Four of these stand between the two lower decks of a drone. Below them hang the cross beams of a boom that carries a radio terminal.

- The decks are 1.5 mm sheet with 4.5 mm holes, and their facing sides are 37 mm apart.
- From above, an M4 x 10 screw passes the upper deck into the part.
- From below, an M4 x 16 screw passes 6 mm of beam and the lower deck into the part.
- Load: up to about 50 N along the axis, pulling or pushing, with vibration.
- The screws come out for service, and the threads must last.
- Outdoors, under the drone's body.
- 240 a year.

Each post is a spacer and a tie in one: it holds the decks 37 mm apart and takes the boom's load up into the second deck.

I cut it from 8 mm bright 6061 bar, which needs no turning on its outside, then face, chamfer and tap both ends. Around an M4 thread, 8 mm leaves a 2 mm wall and a shoulder wide enough to seat on the deck beyond its 4.5 mm hole.

The threads are 12 mm deep. The lower screw enters 8.5 mm, as does the upper, so neither bottoms before it clamps. With the drill running on to 14.1 mm, almost 9 mm of solid metal remains between the two holes.

The load of 50 N is small for the section, so the thread and its seat decide the diameter, not strength. The outside is anodised, and the threads are masked.

The model, in CadQuery:

```python
"""Short post."""

import cadquery as cq

PITCH = {2.5: 0.45, 3: 0.5, 4: 0.7, 5: 0.8, 6: 1}  # ISO 261 coarse threads
LEAD_IN = 0.4
POST_OD = 8
CLAMP_H = 37


def tap(body, face, d, depth):
    """Blind threads, with the drill three pitches deeper."""
    body = body.faces(face).workplane(origin=(0, 0, 0)).hole(d, depth)
    drill = round(d - PITCH[d] + 0.01, 1)
    return body.faces(face).workplane(origin=(0, 0, 0)).hole(drill, depth + 3 * PITCH[d])


d = POST_OD
length = CLAMP_H
thread = 4
depth = 12

post = cq.Workplane("XY").circle(d / 2).extrude(length)
post = post.edges("%CIRCLE").chamfer(LEAD_IN)
post = tap(post, "<Z", thread, depth)
post = tap(post, ">Z", thread, depth)

result = post
```
